A sliding acrylic hatch on the inside of a sheet-steel door needs fixed ends to its travel. The 5 mm panel runs from 2.5 to 7.5 mm off the skin's inner face, and is 382 mm wide. When shut, its lower edge rests on one stop at each corner; the corners are rounded to 3 mm. A rubber safety edge hangs below the panel and begins 11.5 mm in from each side, and the guide rails begin 1 mm above the lower edge. A third stop meets the middle of the top edge, 928 mm above the shut panel's lower edge. The drive and the panel's weight press with 46 N at most. One shape should serve all three places: 900 a year.

The stop only has to stand in the panel's way and stay on a thin skin. A 20 mm length of 10 mm square S235 bar does that with one saw cut. It is welded to the door and coated with it.

The 10 mm depth covers the panel's whole thickness, with 2.5 mm over. At the lower corners the bar is centred on the panel's side edge, so it reaches 10 mm inward and leaves 1.5 mm to the safety edge. Less the rounded corner, 7 mm of edge rests on it. If one stop takes everything, the acrylic sees 46 / (7 × 5) = 1.3 MPa. At the top, the full 20 mm bears.

The model, in CadQuery:

```python
"""Hatch stop."""

import cadquery as cq

HATCH_STOP = (20, 10)

z1 = HATCH_STOP[1]

result = cq.Workplane("XY").rect(*HATCH_STOP).extrude(z1)
```
